A copper block that cycles up to 100 °C, with a cut-out at 110 °C, sits in a window of an aluminium plate. We need a part between them that keeps the heat out of the plate and centres the Peltier module behind the block.

Depths run from the plate's pouch face, and x from the window's centre. The plate's window is 27.2 mm square for the first 1.3 mm, then 30.4 square; corners are 3.5 mm. The copper is 23 mm square to depth 2.5, then 25 square to 4.7. The module, 25 mm square, reaches from there to 8.2. A heat sink begins at 8.5.

On the lower side leads leave at x 8, 9 and 10, and a copper tongue 7 mm wide leaves at x −9.

Four sink screws of about 330 N each clamp two such stacks, so each part carries 670 N. Quantity: 2,000 a year.

The part is a stepped frame. Its 27 mm nose fills the window flush with the pouch face, and its 30 mm flange rests on the plate's ledge at 1.3 mm. A 23.2 mm opening lets the copper through, which leaves 1.9 mm of plastic between the two metals.

The copper's shoulder lands on the flange at depth 2.5 mm. The 1.2 mm flange carries 670 / 108 = 6.2 N/mm to the ledge on a 0.8 mm arm, which bends it with about 21 MPa. At 100 °C this calls for a stiff plastic that doesn't creep much: PPS with 40% glass. At 2,000 a year, injection moulding pays.

A rim 4.8 mm high surrounds the module with 0.2 mm to spare at its top. It ends at 7.3 mm, clear of the heat sink, so the clamping force goes through the module only. Two gaps in the rim let out the leads and the tongue: one is 5 mm wide, the other 11.4 mm, and this one takes away the rim's corner. The rim has 1° of draft.

The part in FreeCAD (millimetres):

```python
"""Bezel. Keeps a spreader's heat from the plate; its rim locates the Peltier module.

z is the depth from the plate's pouch face; y points down, so the lower side lies at +y."""

import math

import FreeCAD as App
import Part
from FreeCAD import Vector

BEZEL, BEZEL_NOSE, SPREADER_NOSE, PELTIER = (30, 2.5), (27, 1.3), 23, (25, 3.5)  # side, thickness
BEZEL_RIM = 4.8
LEADS_X = 9
TONGUE = (7, 11)


def rounded(x, y, z, width, height, r):
    """A rectangular wire about (x, y, z), its corners rounded to r."""
    w, h = width / 2 - r, height / 2 - r
    centres = [Vector(x + i * w, y + j * h, z) for i, j in ((1, 1), (-1, 1), (-1, -1), (1, -1))]
    if not r:
        return Part.makePolygon(centres + centres[:1])
    arcs = [Part.makeCircle(r, c, Vector(0, 0, 1), 90 * i, 90 * (i + 1)) for i, c in enumerate(centres)]
    edges = []
    for arc, following in zip(arcs, arcs[1:] + arcs[:1]):
        start = arc.valueAt(arc.LastParameter)
        end = following.valueAt(following.FirstParameter)
        edges += [arc, Part.makeLine(start, end)]
    return Part.Wire(edges)


def block(z, side, r, height):
    """An upright square block with rounded corners."""
    return Part.Face(rounded(0, 0, z, side, side, r)).extrude(Vector(0, 0, height))


def tapered(x, y, z, width, height, r, amount, taper=1):
    """A block that narrows by taper degrees a side from z to z + amount."""
    inset = abs(amount) * math.tan(math.radians(taper))
    start = rounded(x, y, z, width, height, r)
    end = rounded(x, y, z + amount, width - 2 * inset, height - 2 * inset, max(r - inset, 0))
    return Part.makeLoft([start, end], True, True)


nose = block(0, BEZEL_NOSE[0], 3.5, BEZEL_NOSE[1])
plate = block(BEZEL_NOSE[1], BEZEL[0], 3.5, BEZEL[1] - BEZEL_NOSE[1])
bezel = nose.fuse(plate).cut(block(0, SPREADER_NOSE + 0.2, 2, BEZEL[1]))

top = BEZEL[1] + BEZEL_RIM
rim = tapered(0, 0, BEZEL[1], PELTIER[0] + 3, PELTIER[0] + 3, 2, BEZEL_RIM)
rim = rim.cut(tapered(0, 0, top, PELTIER[0] + 0.4, PELTIER[0] + 0.4, 0, -BEZEL_RIM))
# ways out for the leads and the spreader's tongue
rim = rim.cut(tapered(LEADS_X, BEZEL[0] / 2, top, 5, 8, 0, -BEZEL_RIM))
rim = rim.cut(tapered(-LEADS_X, BEZEL[0] / 2, top, TONGUE[0] + 6, 8, 0, -BEZEL_RIM))

result = bezel.fuse(rim).removeSplitter()
Part.show(result)
```
